This pin guides the top of an oven door and works against a friction bush that stops the door from drifting. It belongs to the upper hinge, which is lowered onto the door once the door hangs on its lower pin.

Heights are from the underside of the hinge plate.

- Hinge plate: steel, 3 mm thick, with a 6 mm hole. A plastic cover's roof lies 5 mm above it.
- Bush: greased polyurethane, bore 7.5, outside 13 when free. It sits in a 12.8 bore in the door, from 2 to 12 mm below the plate. It should be squeezed by about a tenth of its wall.
- Door: the bush's socket ends 14 mm below the plate.

The door turns 120° by hand, and friction on the pin is about 1 N m. Sideways load is 113 N at mid-bush, with 80 N pressed down on the open door's handle. The door's weight rests on the lower hinge. Output is 2,000 ovens a year, each with one such pin.

The pin must stay fixed in a 3 mm plate while the bush drags on it with 1 N m, so I weld it in. That decides the material: S235, turned from bar, because free-cutting steel tends to crack at a weld. Zinc goes on after welding.

A spigot of 5.9 fits the plate's hole, and the shoulder below it sets the pin square. The spigot's top has a 1.5 mm chamfer. The weld lies in that groove, at the plate's top and away from the running surface.

The journal is 7.8 across. In the 12.8 bore that leaves 2.5 mm for a wall of 2.75, a squeeze of 9%. The pin reaches 14 mm below the plate, right through the bush. Its 1 mm chamfer brings the tip down to 5.8, so it finds the tight bore from above.

At the spigot, its weakest section, the pin sees 113 N x 7 mm / 20 mm³ = 40 MPa.

The model, in FreeCAD:

```python
"""Upper pin. Welded from above, in the chamfer of its spigot."""

import FreeCAD as App
import Part
from FreeCAD import Vector

PLATE = 3
SLIP = 0.1
PIN_D = 8
PIN_PLAY = 0.2
SOCKET_L = 12


def revolve_z(*corners):
    """Corners are (radius, z)."""
    points = [Vector(radius, 0, z) for radius, z in corners]
    face = Part.Face(Part.makePolygon(points + points[:1]))
    return face.revolve(Vector(0, 0, 0), Vector(0, 0, 1), 360)


r, spigot, groove = (PIN_D - PIN_PLAY) / 2, (6 - SLIP) / 2, PLATE / 2
result = revolve_z((0, PLATE), (spigot - groove, PLATE), (spigot, PLATE - groove), (spigot, 0), (r, 0), (r, -SOCKET_L - 1), (r - 1, -SOCKET_L - 2), (0, -SOCKET_L - 2))
Part.show(result)
```
